When the top drawer of a desk is pulled out, its tail lifts, and something above each drawer side has to hold it down. The writing shelf's underside is 26 mm above the drawer's top edge. The drawer side is 12 mm thick and runs 1 mm from an upright guide, to which this part can also be fixed. A front rail ends 30 mm behind the case front, and the back panel stands at 394 mm. A pivot screw with a 7 mm head lies beyond the guide, 339 mm behind the front and 13 mm below the shelf. It must be reached, and taken out sideways, from the empty drawer space. A 14 kg drawer opened 240 mm lifts with roughly 25 N on each side. Yearly need: 300.

A plain mahogany strip does this, glued under the shelf with its side against the guide. It is 23 mm high, so the drawer has 3 mm of headroom for damp summers and still can't tip far. At 20 mm wide it covers the 1 mm gap and the whole 12 mm drawer side, with some to spare. It fills the length from the front rail to the back panel, 364 mm, so that the drawer is held down until its tail reaches the front rail.

One 9 mm hole goes straight through it, 10 mm above its lower edge, in line with the pivot screw. The 7 mm head passes through, so the screw can be withdrawn as well as turned. The strip is sawn and drilled, and left unvarnished because the drawer rubs on it. The 25 N is nothing for this section.

The model, in FreeCAD:

```python
"""Kicker."""

import FreeCAD as App
import Part
from FreeCAD import Vector
from math import cos, radians, sin, sqrt

PANEL, THICK, BACK = 18, 22, 6
DEPTH = 400
FOOT_H = 153
WRITING_Z = 756
BOARD_Y = DEPTH - BACK
FLOORS, OPENINGS = (FOOT_H + THICK, 368, 549), (178, 166, 166)
SHELF_Z = WRITING_Z - PANEL
TOP_RAIL = SHELF_Z - FLOORS[2] - OPENINGS[2]
TOP_RAIL_DEPTH = 30
KICKER = 20
FLAP_LEAF, FLAP_KNUCKLE = 2.5, 4  # knuckle: its radius
LEAN = 27
FALL_GAP = 1
FALL_FACE = FLAP_LEAF - FLAP_KNUCKLE
FALL_AXIS = Vector(0, -FALL_GAP, WRITING_Z - FALL_FACE)
FALL = App.Placement(
    FALL_AXIS,
    App.Rotation(
        Vector(-1, 0, 0),
        Vector(0, sin(radians(LEAN)), cos(radians(LEAN))),
        Vector(0, cos(radians(LEAN)), -sin(radians(LEAN))),
        "ZXY",
    ),
)
HEADROOM = 1
LOPER_Z = SHELF_Z - HEADROOM
LINK_L = 310
LUG_Y = 165
LUG_PIN = 12
PIN_DROP = 12
DRIVER_HOLE = 9
RIVET_AT = FALL.multVec(Vector(0, LUG_Y, FALL_FACE + LUG_PIN))
PIN_Z = LOPER_Z - PIN_DROP
PIN_Y = RIVET_AT.y + sqrt(LINK_L**2 - (RIVET_AT.z - PIN_Z) ** 2)

rail = Part.makeBox(KICKER, BOARD_Y - TOP_RAIL_DEPTH, TOP_RAIL, Vector(-KICKER / 2, TOP_RAIL_DEPTH, 0))
hole = Part.makeCylinder(
    DRIVER_HOLE / 2, KICKER, Vector(-KICKER / 2, PIN_Y, PIN_Z - SHELF_Z + TOP_RAIL), Vector(1, 0, 0)
)

result = rail.cut(hole)
Part.show(result)
```
